- Carries the camera at a robot's wrist and holds both halves of its plastic housing.
- Datum: the lens axis, x = y = 0; x points away from the robot's tool.
- Metal neck below: flat top 30 mm wide, ending at x = −10. M3 threads at (−17.5, ±4.5) and (−20, ±11.5); 3 mm dowels at (−13.5, ±11.5).
- Camera above: M3 threads at (0, ±11), 3 mm dowels at (8, ±11), leads leaving downward within 4 mm of the axis.
- Rear shell below: bosses for 2.9 mm tapping screws at (16, ±12).
- Front shell: hangs on two pillars with 6 mm M3 studs at (0, ±23.5).
- Room inside the front shell: 47.6 × 63.6 mm at the neck's top, corners of radius 16.3, narrowing upward by 2.2° a side.
- Camera about 75 g. Its direction must return within 0.15° after removal.
- Yearly need: 1,000.

What matters is the lens direction; the weight is slight. A flat plate of 5052, 5 mm thick, gives the pillars' M3 studs ten turns of thread without nuts.

The outline, 47 × 63 mm with 16 mm corners, leaves 0.3 mm to the shell all round at its lower face and 0.1 mm at its upper one. It is laser cut together with the 14 × 12 mm window for the leads. A laser cannot hold a dowel fit, so all holes are made afterwards on the mill in one set-up, which ties the camera's pattern to the neck's.

Each pair of dowels gets one reamed hole of 3.02 mm and one slot that points to it. The slot frees the pitch but still stops rotation. Play of 0.02 mm over 22 to 23 mm is 0.05° either way per pair, so two fittings can differ by 0.1° per pair and 0.2° in all, 0.05° more than allowed. The camera on the plate, and the plate on the neck, must therefore each be turned clockwise against their dowels, seen from above, while their screws are tightened; the play then lies on the same side every time. All this is the turn about the lens axis. The lens's tilt returns with the clamped faces, which must be free of burrs and wiped clean. The eight screws pass through 3.4 mm holes, so they clamp without pulling the plate off its dowels.

The part in build123d (millimetres):

```python
"""Camera plate. The brief's lens axis stands at x = 74, y = 0 here, and the plate's lower face lies at z = 39; z points up, toward the camera."""

import math
from collections import namedtuple
from types import SimpleNamespace as Sizes
from build123d import *

CLOSE_PLAY = 0.01  # on the radius, where a seat must run true
PITCH = {2: 0.4, 3: 0.5, 4: 0.7, 6: 1, 10: 1.5}  # ISO 261 coarse
CLEARANCE = {3: 3.4, 4: 4.5, 6: 6.6, 10: 11}  # ISO 273 medium
DOWEL_FLOAT = 0.5  # how much longer than wide a dowel's slot is
SHELL_WALL = 2.2
NECK_TOP = 64
POD_X = 74
POD_H = 52
POD_W = 68
POD_CORNER = 18.5
POD_SEAM = 39
POD_DRAFT = 1
POD_TAPER = 2.2
POD_BOSS = (POD_X + 16, 12)
CAMERA_PLATE_T = 5
CAMERA_POST_Y = 23.5
CAMERA_SCREW_Y = 11


def tan(degrees):
    return math.tan(math.radians(degrees))


Z = Vector(0, 0, 1)


def frame(origin, z_dir, x_dir=None):
    return Location(Plane(origin=origin, x_dir=x_dir, z_dir=z_dir))


def half_section(*points):
    """The sketch of a round piece, from its (radius, z) corners."""
    with BuildSketch(Plane.XZ) as sketch:
        Polygon(*points, align=None)
    return sketch.sketch


Holes = namedtuple("Holes", "name places d depth thread pitch sink reamed slots_to", defaults=(0, 0, 0, False, None))


def tapped(name, places, d, thread, pitch=None):
    pitch = pitch or PITCH[d]
    return Holes(name, places, d, round(thread + 1.6 * pitch, 1), thread, pitch)


def doweled(name, places, d, length, proud):
    """Dowels that are pressed into one piece at these places, and stand proud into slip holes of another."""
    return Sizes(name=f"Dowel {d}x{length}", proud=proud, tight=Holes(name, places, d, length - proud + 0.5, reamed=True),
                 easy=Holes(name, [(at, -into) for at, into in places], d + 2 * CLOSE_PLAY, proud + 0.5, reamed=True))


def hole_and_slot(holes):
    """For two dowels that locate alone: one stands in a round hole, the other in a slot that points to it and leaves their pitch free."""
    first, second = holes.places
    return holes._replace(places=[first]), holes._replace(places=[second], slots_to=first[0])


def slotted(holes):
    with BuildPart() as slots:
        for at, into in holes.places:
            with BuildSketch(Plane(origin=at, x_dir=at - holes.slots_to, z_dir=into)):
                SlotCenterToCenter(DOWEL_FLOAT, holes.d)
            extrude(amount=holes.depth)
    return slots.solids()


def drilled(*patterns, above=0):
    """What the drills, taps, countersinks and slot mills of these patterns take away."""
    cuts = []
    for holes in patterns:
        if holes.slots_to is not None:
            cuts += slotted(holes)
            continue
        r, core = holes.d / 2, (holes.d - holes.pitch) / 2
        wall = [(holes.sink / 2 + above, -above), (r, holes.sink / 2 - r)] if holes.sink else [(r, -above)]
        if holes.thread:
            wall += [(r, holes.thread), (core, holes.thread)]
        with BuildPart() as tool:
            revolve(half_section((0, -above), *wall, (core, holes.depth), (0, holes.depth + core * tan(31))), Axis.Z)
        cuts += [frame(at, way) * tool.part for at, way in holes.places]
    return cuts


PLATE_SCREWS = [(NECK_TOP - back, side * y) for back, y in ((7.5, 4.5), (10, 11.5)) for side in (-1, 1)]
PLATE_DOWELS = doweled("PLATE DOWELS", [(Vector(NECK_TOP - 3.5, y, POD_SEAM), -Z) for y in (-11.5, 11.5)], 3, 8, 3)
CAMERA_DOWELS = doweled("CAMERA DOWELS", [(Vector(POD_X + 8, y, POD_SEAM + CAMERA_PLATE_T), Z) for y in (-CAMERA_SCREW_Y, CAMERA_SCREW_Y)], 3, 8, 3)


def pod_inset(z):
    return (POD_SEAM - z) * tan(POD_DRAFT) if z < POD_SEAM else (z - POD_SEAM) * tan(POD_TAPER)


def pod_section(z, wall=0):
    inset = wall + pod_inset(z)
    with BuildSketch(Plane.XY.offset(z)) as sketch:
        with Locations((POD_X, 0)):
            RectangleRounded(POD_H - 2 * inset, POD_W - 2 * inset, POD_CORNER - inset)
    return sketch.sketch


CAMERA_POST_HOLES = tapped("STANDOFFS", [(Vector(POD_X, y, POD_SEAM + CAMERA_PLATE_T), -Z) for y in (-CAMERA_POST_Y, CAMERA_POST_Y)], 3, CAMERA_PLATE_T + 1.5)
CAMERA_PLATE_HOLES = Holes("SCREWS", [(Vector(x, side * y, POD_SEAM + CAMERA_PLATE_T), -Z) for x, y in (*PLATE_SCREWS[1::2], POD_BOSS, (POD_X, CAMERA_SCREW_Y)) for side in (-1, 1)],
                           CLEARANCE[3], CAMERA_PLATE_T + 1)
CAMERA_PLATE_SEATS = [dowels.easy._replace(places=[(Vector(at.X, at.Y, POD_SEAM + CAMERA_PLATE_T), -Z) for at, _ in dowels.easy.places], depth=CAMERA_PLATE_T + 1)
                      for dowels in (CAMERA_DOWELS, PLATE_DOWELS)]
CAMERA_PLATE_DRILLING = (CAMERA_PLATE_HOLES, CAMERA_POST_HOLES, *[seat for pair in CAMERA_PLATE_SEATS for seat in hole_and_slot(pair)])

with BuildPart() as plate:
    extrude(pod_section(POD_SEAM, SHELL_WALL + 0.3), CAMERA_PLATE_T)
    with BuildSketch(Plane.XY.offset(POD_SEAM)):
        with Locations((POD_X, 0)):
            RectangleRounded(14, 12, 2)
    extrude(amount=CAMERA_PLATE_T, mode=Mode.SUBTRACT)
    add(drilled(*CAMERA_PLATE_DRILLING), mode=Mode.SUBTRACT)

result = plate.part
```
